- Upper case of a benchtop centrifuge; 20,000 a year.
- Datum, in mm: motor axis and bench; y rearward, z up.
- Base: meets it at z 7.5, on an egg outline reaching 91.5 forward, 61.5 back and 61 sideways. Four 2.9 screws rise from z 34 at (±31, −50) and (±31, 30).
- Motor: Ø27.7, sways in the deck. Its conical cover stands at z 50, Ø70 inside its foot, with three screws at radius 24, one rearmost. Under it, three isolator screws with Ø8 washers sit at radius 20, one foremost; their heads hang to z 48.7.
- Lid: two 3 mm sprung pins at y 50, z 50.5; lid knuckles 50.9 apart. Its edge rests at z 33 in front, and lies at 43.3 behind. Its lugs press Ø9.2 plungers at (±51.8, 17), each with a 5 mm wide arm inward. Opened to 100°, it leans on the back of the hinge block.
- Release tab: 28 wide, pivot at y −71, z 29, on Ø4.8 trunnions in the base's forks at x ±17. Its Ø6 spring bears up on the deck, 13 behind the pivot.
- Button for a 12 mm hole in front; M8 socket behind.
- Circuit board, 33 x 56, under the deck.
- Spills must miss motor and board; wiped with 70% ethanol.

One piece has to locate the drive, lid, latch and electrics, so I mould it in ABS with 2 mm walls. It parts at the seam. Button, socket and hinge pins enter from the sides, so their holes need slides; the two panel holes are relieved so that their cores draw out level.

The deck's opening is 33.7 mm, which leaves the motor 3 mm all round to sway. A 1.5 mm kerb inside the cover's foot centres the cover and holds back spills. Walls round each plunger form a chute that guides it and leads liquid from the lug's slot down past the board.

Each hinge pin sits in 3 mm holes through the block's thick end wall and an inner rib, so two supports take the lid's leverage. Long bosses hang from the deck to meet the case screws at z 34, and small cradles hold the tab until the base closes under it.

The part in build123d (millimetres):

```python
"""Housing."""

import math
from functools import cache
from build123d import *

WALL, DRAFT = 2, 0.6
PILOT, BOSS_D, CLEAR_D = 2.3, 6, 3.2  # for 2.9 mm thread-forming screws
SEAM_Z = 7.5
DECK_Z = 50
NOSE = 0.6  # fullness of the front
SKIRT = ((SEAM_Z, 91.5, 61.5, 61, 0.82), (25, 90.5, 61, 60.5, 0.82), (44, 78.5, 58.5, 59.5, 0.82))
DECK = ((30, 82, 54, 55.5, 0.7), (DECK_Z + 1, 70.5, 53, 54.5, 0.7))
RIM_FRONT, RIM_BACK, RIM_RISE = 33, 43, (-70, -38, -16, 12)  # the rim climbs in an S between these y
RAMP_Y, RAMP_R, RAMP_L = 38, 190, 11  # behind a curved crease the deck falls to the rim, where the lid's corners swing
BLOCK_Y, BLOCK_Z, BLOCK_R, HINGE_HALF = 55.5, 55.5, 4, 25  # back and top of the hinge block
HINGE_Y, HINGE_Z = 50, 50.5
PIN_X = 14
PIN_SEAT = 3
PIN_GRIP = 4.4
PIN_RIB = 1.6
LUG_X = 55.3
SLOT_Y = 17
TAB_Y = -71
TAB_Z = 29
TRUNNION_D = 4.8
FORK_X = 17
FORK_W = 5
SPRING_ARM = 13
PEG_D = 4.2
WINDOW_W, WINDOW_Y = 31.4, -69.5
CRADLE_X, CRADLE_PLAY = 8.3, 0.3
CONE = ((37.5, DECK_Z), (37.4, 51), (20, 67), (17.5, 73.5))  # radius, height
KERB_R = CONE[0][0] - 2.8
COVER_R = 24
MOUNT_R = 20
MOTOR_D = 27.7
BUTTON_D = 14
BUTTON_HOLE = 12
KEY_W = 1.5
KEY_H = 0.5
BUTTON = Plane((0, -88.6, 21), x_dir=(1, 0, 0), z_dir=Vector(0, -1, 0).rotate(Axis.X, -16))
JACK = Plane((0, 60.7, 20), x_dir=(-1, 0, 0), z_dir=Vector(0, 1, 0).rotate(Axis.X, 3.8))  # takes a 5.5 x 2.1 barrel plug
PANEL_HOLES = {"button": (BUTTON, BUTTON_HOLE, BUTTON_D + 0.3, True), "socket": (JACK, 8.2, 11, False)}  # seat, hole, spot face, keyway
BOARD_Z = 32.5
BOARD = Location((-36.5, -4, BOARD_Z), (0, 180, 0))  # parts face down
BOARD_HOLES, BOARD_RIB = ((11, 6), (-11.5, -23)), (-26, 14)
PLUNGER_X = 51.8
ARM_W = 5
CHUTE_W = 9.8
CHUTE_Z = 24
TOWER_Z, TOWERS = 34, [(x, y) for y in (-50, 30) for x in (-31, 31)]
COVER_SCREWS = [p.position for p in PolarLocations(COVER_R, 3, 90)]
MOUNTS = [p.position for p in PolarLocations(MOUNT_R, 3, 30)]
UNDER_DECK = DECK_Z - WALL


def egg(z, front, back, side, full, inset=0):
    """The control points of a row's four quarters."""
    tips = [Vector(0, back - inset), Vector(inset - side, 0), Vector(0, inset - front), Vector(side - inset, 0)]
    return [[p + Vector(0, 0, z) for p in (a, a + k * b, b + k * a, b)] for a, b, k in zip(tips, tips[1:] + tips[:1], (full, NOSE, NOSE, full))]


def shell(rows, inset=0):
    """A smooth solid from the first row to the last."""
    eggs = [egg(*row, inset) for row in rows]
    sides = [Face.make_bezier_surface(list(quarter)) for quarter in zip(*eggs)]
    ends = [Face(Wire([Edge.make_bezier(*quarter) for quarter in end])) for end in (eggs[0], eggs[-1])]
    return Solid(Shell(sides + ends))


def turned(*points):
    """A solid of revolution about z from (radius, height) corners."""
    with BuildPart() as part:
        with BuildSketch(Plane.XZ):
            Polygon(*points, align=None)
        revolve(axis=Axis.Z)
    return part.part


def post(x, y, tip, root, size, turn=0, draft=DRAFT):
    """A round or oblong post that has its size at the tip and widens by the draft toward the root."""
    with BuildPart() as part:
        for z, more in ((tip, 0), (root, 2 * abs(root - tip) * math.tan(math.radians(draft)))):
            with BuildSketch(Plane((x, y, z))):
                Rectangle(size[0] + more, size[1] + more, rotation=turn) if isinstance(size, tuple) else Circle((size + more) / 2)
        loft()
    return part.part


def under_rim(drop=0, heel=False):
    """All that lies under the rim. With heel: under the lid's edge, which clears the rim at the back and curls round the hinge."""
    low, high = RIM_FRONT - drop, RIM_BACK - drop + 0.3 * heel
    with BuildPart() as part:
        with BuildSketch(Plane.YZ):
            with BuildLine():
                rise = Bezier(*zip(RIM_RISE, (low, low, high, high)))
                end = Line(rise @ 1, (HINGE_Y, high)) @ 1
                if heel:
                    end = JernArc(end, (1, 0), HINGE_Z - high, 50) @ 1
                Polyline(end, (150, end.Y), (150, -50), (-150, -50), (-150, low), rise @ 0)
            make_face()
        extrude(amount=120, both=True)
    return part.part


@cache
def housing_form(inset=0):
    """Skirt, deck and hinge block as one solid, inset from the outside."""
    with BuildPart() as deck:
        add(shell(DECK, inset))
        top, foot = DECK_Z - inset, RIM_BACK - inset
        crease = RAMP_R - inset / 4
        with Locations((0, RAMP_Y - RAMP_R)):
            add(turned((0, 0), (crease + RAMP_L * top / (top - foot), 0), (crease, top), (0, top)), mode=Mode.INTERSECT)
        if not inset:
            fillet(deck.faces().sort_by(Axis.Z)[-1].edges().filter_by(GeomType.CIRCLE, reverse=True), 1.2)
    with BuildPart() as form:
        with BuildSketch(Plane.YZ) as block:
            r, step, face = BLOCK_R - inset, DECK_Z - 1 - inset, 46 + inset
            Polygon((30, 39), (BLOCK_Y - inset + 0.2, 39), (BLOCK_Y - inset, BLOCK_Z - inset), (face + 0.5, BLOCK_Z - inset), (face, step), (30, step), align=None)
            front, back = block.vertices().group_by(Axis.Y)[-1].sort_by(Axis.X)
            fillet(back, r)
            fillet(block.vertices().sort_by_distance(front)[0], r / 2)
            fillet(block.vertices().sort_by_distance((face, step))[0], 3 + inset)
        extrude(amount=HINGE_HALF + 1, both=True)
        add(post(0, 45, BLOCK_Z, 38, (2 * (HINGE_HALF - inset), 40)), mode=Mode.INTERSECT)
        add(deck.part)
        add(shell(SKIRT, inset) & under_rim(inset))
    return form.part


def housing_windows():
    """The tab's window, the room in its cradles, and the slots for the lid's lugs."""
    reach = TRUNNION_D / 2 + CRADLE_PLAY
    front, back = TAB_Y - reach, WINDOW_Y - 0.2
    return [post(0, WINDOW_Y - 10, RIM_FRONT, DECK_Z + 1, (WINDOW_W, 20)),
            *[post(s * CRADLE_X, (front + back) / 2, TAB_Z - reach, RIM_FRONT + 1, (WALL + 2, back - front)) for s in (-1, 1)],
            *[post(s * (LUG_X - 0.3), SLOT_Y, RIM_BACK - WALL, DECK_Z + 1, (3.6, 8)) for s in (-1, 1)]]


def tab_passage():
    return post(0, TAB_Y, UNDER_DECK, RIM_FRONT + 1, (WINDOW_W - 0.4, 10))


def chute():
    """Walls round a plunger, slit for its arm. They nest it, and lead what comes through the slot past the board."""
    with BuildPart() as part:
        add(post(PLUNGER_X + 5, 0, CHUTE_Z, UNDER_DECK + 0.5, (CHUTE_W + 12.6, CHUTE_W + 2.6)))
        add(post(PLUNGER_X + 7, 0, DECK_Z, CHUTE_Z, (CHUTE_W + 14, CHUTE_W)), mode=Mode.SUBTRACT)
        add(post(PLUNGER_X, 0, DECK_Z, CHUTE_Z, (20, ARM_W + 0.5)), mode=Mode.SUBTRACT)
    return part.part


def panel_hole(seat, hole, face, keyed):
    """A spot-faced hole in the skirt, relieved so that its core draws out level."""
    level = Vector(0, seat.z_dir.Y, 0).normalized()
    with BuildPart() as part:
        with BuildSketch(seat.offset(-WALL)):
            Circle(hole / 2)
        relief = WALL * abs(seat.z_dir.Z / seat.z_dir.Y) / 2
        with BuildSketch(seat), Locations((0, -relief)):
            Circle(hole / 2 + relief)
        loft()
        with BuildSketch(seat):
            Circle(face / 2)
        extrude(amount=40, dir=level)
        if keyed:
            with BuildSketch(seat), Locations((0, hole / 2 - 1)):
                Rectangle(KEY_W + 0.2, 2 * (1 + KEY_H))
            extrude(amount=-WALL - 0.2, dir=level)
    return part.part


@cache
def make_housing():
    bosses = [(x, y, TOWER_Z) for x, y in TOWERS] + [(BOARD * Pos(*hole)).position for hole in BOARD_HOLES]
    with BuildPart() as housing:
        add(housing_form())
        add(housing_form(WALL), mode=Mode.SUBTRACT)
        for s in (-1, 1):  # cradles carry the tab while the base is off
            add(post(s * CRADLE_X, WINDOW_Y - 10.4, TAB_Z - 5.5, RIM_FRONT + 0.5, (WALL - 0.4, 20)) & housing_form(WALL / 2))
            add(Location((0, SLOT_Y), 90 - 90 * s) * chute() & housing_form(WALL / 2))
        add(housing_windows(), mode=Mode.SUBTRACT)
        add(tab_passage(), mode=Mode.SUBTRACT)
        for s in (-1, 1):  # each pin sits in the hinge block's thick end wall and in a rib
            for x, width in ((HINGE_HALF - PIN_GRIP / 2, PIN_GRIP), (PIN_X + PIN_RIB / 2, PIN_RIB)):
                add(post(s * x, HINGE_Y, HINGE_Z - 4.5, BLOCK_Z, (width, 10)) & housing_form(WALL / 2))
        add(post(0, BLOCK_Y - WALL + 0.2, RIM_BACK - WALL, BLOCK_Z - 2.5, (2 * HINGE_HALF - 3, 1)))  # behind the lid's stop
        for x, y, tip in bosses:
            add(post(x, y, tip, UNDER_DECK + 1, BOSS_D))
            add(post(x, y, UNDER_DECK, tip, PILOT - 0.2, draft=0.5), mode=Mode.SUBTRACT)
        add(post(*BOARD_RIB, BOARD_Z, UNDER_DECK + 1, (6, 1.2)))  # backs the board where it is plugged
        for s in (-1, 1):  # ribs that shut the tab's trunnions into the base's forks
            add(post(s * FORK_X, TAB_Y, TAB_Z + FORK_W / 2, DECK_Z - 1, (1.6, 6)) & shell(DECK, WALL / 2))
        add(post(0, TAB_Y + SPRING_ARM, UNDER_DECK - 3, UNDER_DECK, PEG_D))
        # A kerb inside the cone's foot centres it and keeps spills from the motor
        add(turned((KERB_R - 2.6, DECK_Z), (KERB_R, DECK_Z), (KERB_R - 1.2, DECK_Z + 1.5), (KERB_R - 2.4, DECK_Z + 1.5)))
        with BuildSketch(Plane.XY.offset(UNDER_DECK)):
            Circle(MOTOR_D / 2 + 3)
            with Locations(*COVER_SCREWS):
                Circle(CLEAR_D / 2)
            with Locations(*MOUNTS):
                Circle(4.5)
        extrude(amount=WALL, mode=Mode.SUBTRACT)
        with Locations((0, HINGE_Y, HINGE_Z)):
            Cylinder(PIN_SEAT / 2, 2 * HINGE_HALF + 2, rotation=(0, 90, 0), mode=Mode.SUBTRACT)
        add([panel_hole(*hole) for hole in PANEL_HOLES.values()], mode=Mode.SUBTRACT)
    return housing.part


result = make_housing()
```
